- One of two lengthwise members under the deck of a field robot. Left and right should be interchangeable.
- Positions are measured fore and aft from the drive axle.
- It lies on top of two cross tubes, 45 mm wide, centred 165 and 1,004 mm ahead. In front of the forward one, a 45 mm wide stub that carries the mast lies under it. All these neighbours are aluminium.
- Four 50 mm square beams butt against its inner side, centred 1,187 and 210 mm ahead, and 10 and 106 mm behind. The floor sheet lies on all of them.
- The hood's side hangs 1 mm outside it. M6 screws enter at half height, 182, 518 and 1,142 mm ahead, into blind rivet nuts that need 9 mm holes.
- The hood's tail panel begins 132 mm behind the axle.
- Load: the mast ahead puts 350 N m into it at the front cross tube in a 3 g bump.
- Outdoors; 20 a year.

The beams are 50 mm square and must finish level with this member so that the floor lies flat. A 50 × 50 × 3 tube in 6061-T6 follows. At the front cross tube, 350 N m over about 8.1 cm³ gives 43 MPa, against roughly 110 MPa yield beside a weld.

It is sawn square at both ends, flush with the outer faces of the first and last beams: from 1,212 mm ahead to 131 behind, 1,343 mm in all. That stays 1 mm short of the tail panel.

The three 9 mm holes go through the outer wall only, where the rivet nuts sit. Drilled on through the inner wall, the one at 182 mm ahead would run 1.5 mm under the beam centred at 210, whose rear face is at 185, and take away about 7 mm of that beam's weld. The holes sit at half height, so the same piece, rolled half a turn about its length, still fits left and right, and one drilling jig serves both. A 3 mm wall is also within the grip of common M6 rivet nuts, so the tube needs no tapped blocks.

The model, in CadQuery:

```python
"""Sill. z runs rearward from the drive axle, x across the robot and y up."""

import cadquery as cq

DECK_TUBE = 50, 50, 3, 4
SILL_FRONT = -1212
SILL_REAR = 131
SILL_SCREW_X = (-1142, -518, -182)
RIVET_NUT_HOLE = 9


def box_tube(section, start, end):
    """A length of rectangular tube along z."""
    w, h, wall, radius = section
    plane = cq.Workplane("XY", origin=(0, 0, start))
    outer = plane.rect(w, h).extrude(end - start).edges("|Z").fillet(radius)
    inner = plane.rect(w - 2 * wall, h - 2 * wall).extrude(end - start).edges("|Z").fillet(radius - wall)
    return outer.cut(inner)


# through the outer wall only, here the right one's; rolled half a turn about z, the piece serves the left
holes = (
    cq.Workplane("YZ")
    .pushPoints([(0, z) for z in SILL_SCREW_X])
    .circle(RIVET_NUT_HOLE / 2)
    .extrude(100)
)

sill = box_tube(DECK_TUBE, SILL_FRONT, SILL_REAR).cut(holes)

result = sill
```
